- This sprung bolt keeps a 0.6 kg slide-in battery in the back of a wearable machine. The battery goes in forwards and comes out backwards.
- Datum: the guide's upright axis, and the underside of the housing above the battery.
- Guide: 12.5 wide, 8.5 fore and aft; its roof is 31.5 above the datum.
- Battery top: 0.7 below the datum. Its notch is 14 wide, runs from 5 behind the axis to 4.5 in front, and has its floor 5.1 below the datum.
- Spring: 5 outside, 18 long when latched, pressing down from the roof.
- A thumb piece is held on by a 2.2 mm tapping screw from behind, 7.5 above the datum. It lifts the bolt 5 mm.
- Load: the battery's weight, 6 N, when the wearer leans right back, and knocks.
- 150 needed yearly, indoors.

The battery has to push this bolt up on its way in and be held square on its way out. So the rear of the tip slopes, 4.5 high over 6.5, and the front is upright. The slope starts level with the housing's underside, above the battery's top, so the battery always meets it.

The tip stands 4.5 out. That puts 3.8 mm in the notch and leaves 0.6 over its floor. Lifted 5 mm, it clears the battery by 1.2.

The body is 12 x 8 and 24 long, with 0.25 of play a side in the guide. A pocket, 5.6 across and 6 deep, holds the spring upright and leaves walls of 1.2. The tapping screw gets a 1.7 pilot hole.

6 N is little for PETG, so printing does. It is printed on its side: the layers run along the bolt, and a pull on the tip doesn't part them.

CAD program (build123d, mm):

```python
"""Latch bolt, as latched. The guide's axis is z, +y is forward, and the housing's underside lies at z = 193.5."""

from build123d import *

LATCH_Z = (189, 213)
LATCH_PEG_Z = 201
LATCH_SPRING_Z = (207, 225)
LATCH_W = 12
LATCH_T = 8
CUT = Mode.SUBTRACT
PLANES = {"z": (Plane.XY, 1), "y": (Plane.XZ, -1), "x": (Plane.YZ, 1)}


def discs(d, *centres):
    with BuildSketch() as sketch:
        with Locations(*(centres or [(0, 0)])):
            Circle(d / 2)
    return sketch.sketch


def outline(corners):
    """A polygon; the third number of a corner is its radius."""
    with BuildSketch() as sketch:
        area = sum(a[0] * b[1] - b[0] * a[1] for a, b in zip(corners, [*corners[1:], corners[0]]))
        Polygon(*[c[:2] for c in corners[::1 if area > 0 else -1]], align=None)
        for x, y, r in (c for c in corners if len(c) == 3 and c[2]):
            fillet(sketch.vertices().sort_by_distance((x, y, 0))[0], r)
    return sketch.sketch


def prism(sketch, start, end, along="z", mode=Mode.ADD):
    """Extrudes a sketch in (x, y) along z, in (x, z) along y, or in (y, z) along x."""
    plane, sign = PLANES[along]
    return extrude(plane.offset(sign * min(start, end)) * sketch, abs(end - start), dir=plane.z_dir * sign, mode=mode)


def holes(d, centres, start, end, along="z"):
    prism(discs(d, *centres), start, end, along, CUT)


half, (tip, top) = LATCH_T / 2, LATCH_Z
with BuildPart() as bolt:
    prism(outline([(half, tip), (half, top), (-half, top), (-half, tip + 4.5), (half - 1.5, tip)]), -LATCH_W / 2, LATCH_W / 2, "x")
    holes(5.6, [(0, 0)], LATCH_SPRING_Z[0], top)
    holes(1.7, [(0, LATCH_PEG_Z)], -half, half, "y")

result = bolt.part
```
